- Pressure shell of a water flow sensor, holding a turbine cartridge and an outside pickup. 5,000 a year.
- Datum: pipe axis, z = 0 at mid length, inlet at +z.
- Ends: male G2, ISO 228-1 class A, flat gasket faces at z = ±37.5.
- Cartridge: z = -30 to 27.5, inserted from the rear. Its ribs lie on a 46.3 mm circle and need 0.3 mm of press. Its front edge, 43 mm inside, must stop firmly yet show 0.5 mm for pushing out.
- Behind it: a 1.5 mm wire ring, 47.5 mm outside.
- Pickup: foot 26 mm across the pipe by 16 along, centred at z = -2, with a spigot 9.6 mm across and 3.2 long. The spigot's end must come within 25 mm of the axis.
- Two M2.5 screws at (-10, 5) and (10, -5) from the pickup's centre (across, toward inlet; seen from outside with the inlet up, +across is to the right), 2.5 mm engaged. Lead leaves at +across.
- 17.5 bar, 70 °C water. Held by a spanner; flow direction visible.

The shell must hold 17.5 bar while a sensor sits close to the bore, so every pocket is blind. Stainless 304 resists the water and hardly disturbs a magnetic field. It is investment cast hollow, then turned and milled.

A 60 mm hexagon is the first whole size over the 59.5 mm thread. The 46 mm seat is bored from the rear to a shoulder at z = 27.5, where the 44 mm mouth leaves the cartridge's edge showing. The ring's groove is 47.5 mm across and 1.6 wide, with a lead-in that spares the ribs.

The pickup's bed is 17 mm wide and 2 deep, open on the lead's side. In it a 10 mm well, 3.4 deep, leaves 1.6 mm of steel. Bending of that floor (13 MPa) plus hoop stress (25 MPa) is 38 MPa, against a yield of about 200. The screw holes leave 1.7 mm. An arrow 0.3 mm deep beside the bed shows the flow.

The part in CadQuery (millimetres):

```python
"""Body."""

import math
import cadquery as cq

LENGTH = 75
HEX_AF, HEX_L = 60, 32
G2_MAJOR = 59.5
FACE_D = 56.5  # flat end face for the union's gasket
RELIEF_D, RELIEF_L, RELIEF_R = 56, 4.6, 0.8  # thread relief at the hexagon
MOUTH_D, MOUTH_CHAMFER = 44, 0.3
SEAT_D, SEAT_LEAD, LEAD_ANGLE = 46, 1.5, 20  # takes the cartridge from the rear
SHOULDER_Z = 27.5
BACK_Z = -30
WIRE_D = 1.5
GROOVE_D, GROOVE_W, GROOVE_LEAD = SEAT_D + WIRE_D, 1.6, 0.8  # a lead-in at its far edge spares the cartridge's ribs
GROOVE_Z = BACK_Z - WIRE_D  # the groove's rear wall
BED_END, BED_W, BED_DEPTH, BED_R = -14, 17, 2, 3.5  # takes the pickup, and is open toward the cable
WELL_D, WELL_DEPTH = 10, 3.4  # blind, in the bed, for the Hall switch; 1.6 of steel stay under it
SCREW_D = 2.5
TAP_DRILL, TAP_DEPTH, DRILL_DEPTH, DRILL_POINT = 2.05, 4.2, 5, 140
ARROW_Y, ARROW_W, ARROW_DEPTH = 10.5, 1, 0.3  # flow arrow beside the pickup
ARROW_STROKES = [(6, 90), (3, 55), (3, 125)]  # length and angle, from its point
ROTOR_Z = -2
SCREWS = [(-10, 5), (10, -5)]
FLAT = cq.Plane(origin=(-HEX_AF / 2, 0, ROTOR_Z), xDir=(0, -1, 0), normal=(-1, 0, 0))
BED = cq.Plane(origin=(-HEX_AF / 2 + BED_DEPTH, 0, ROTOR_Z), xDir=(0, -1, 0), normal=(-1, 0, 0))


def tan(degrees):
    return math.tan(math.radians(degrees))


end, neck, major, relief = LENGTH / 2, HEX_L / 2, G2_MAJOR / 2, RELIEF_D / 2
spigot = (
    cq.Workplane("XZ")
    .moveTo(0, 0)
    .lineTo(major, 0)
    .lineTo(major, neck)
    .lineTo(relief + RELIEF_R, neck)
    .tangentArcPoint((relief, neck + RELIEF_R), relative=False)
    .lineTo(relief, neck + RELIEF_L - (major - relief))
    .lineTo(major, neck + RELIEF_L)
    .lineTo(major, end - (major - FACE_D / 2))
    .lineTo(FACE_D / 2, end)
    .lineTo(0, end)
    .close()
    .revolve(360, (0, 0, 0), (0, 1, 0))
)
flat, corner = HEX_AF / 2, HEX_AF / 2 * tan(30)
hexagon = (
    cq.Workplane("XY")
    .polyline([
        (flat, -corner),
        (flat, corner),
        (0, 2 * corner),
        (-flat, corner),
        (-flat, -corner),
        (0, -2 * corner),
    ])
    .close()
    .extrude(neck, both=True)
)
body = spigot.mirror("XY", union=True).union(hexagon)

mouth, seat = MOUTH_D / 2, SEAT_D / 2
bore = (
    cq.Workplane("XZ")
    .polyline([
        (0, -end),
        (seat + SEAT_LEAD * tan(LEAD_ANGLE), -end),
        (seat, SEAT_LEAD - end),
        (seat, GROOVE_Z),
        (GROOVE_D / 2, GROOVE_Z),
        (GROOVE_D / 2, GROOVE_Z + GROOVE_W),
        (seat + GROOVE_LEAD * tan(LEAD_ANGLE), GROOVE_Z + GROOVE_W),
        (seat, GROOVE_Z + GROOVE_W + GROOVE_LEAD),
        (seat, SHOULDER_Z),
        (mouth, SHOULDER_Z),
        (mouth, end - MOUTH_CHAMFER),
        (mouth + MOUTH_CHAMFER, end),
        (0, end),
    ])
    .close()
    .revolve(360, (0, 0, 0), (0, 1, 0))
)
body = body.cut(bore)

bed = (
    cq.Workplane(FLAT)
    .center(BED_END + HEX_AF / 2, 0)
    .rect(HEX_AF, BED_W)
    .extrude(-BED_DEPTH)
    .edges("|X")
    .fillet(BED_R)
)
body = body.cut(bed)

for length, angle in ARROW_STROKES:
    stroke = (
        cq.Workplane(FLAT)
        .center(0, ARROW_Y)
        .transformed(rotate=(0, 0, angle))
        .center(length / 2, 0)
        .slot2D(length + ARROW_W, ARROW_W)
        .extrude(-ARROW_DEPTH)
    )
    body = body.cut(stroke)

well = cq.Workplane(BED).circle(WELL_D / 2).extrude(-WELL_DEPTH)
drill = (
    cq.Workplane("XZ")
    .polyline([
        (0, 0),
        (SCREW_D / 2, 0),
        (SCREW_D / 2, -TAP_DEPTH),
        (TAP_DRILL / 2, -TAP_DEPTH),
        (TAP_DRILL / 2, -DRILL_DEPTH),
        (0, -DRILL_DEPTH - TAP_DRILL / 2 / tan(DRILL_POINT / 2)),
    ])
    .close()
    .revolve(360, (0, 0, 0), (0, 1, 0))
    .val()
)
screws = cq.Workplane(BED).pushPoints(SCREWS).eachpoint(lambda loc: drill.moved(loc), True)
body = body.cut(well).cut(screws)

result = body
```
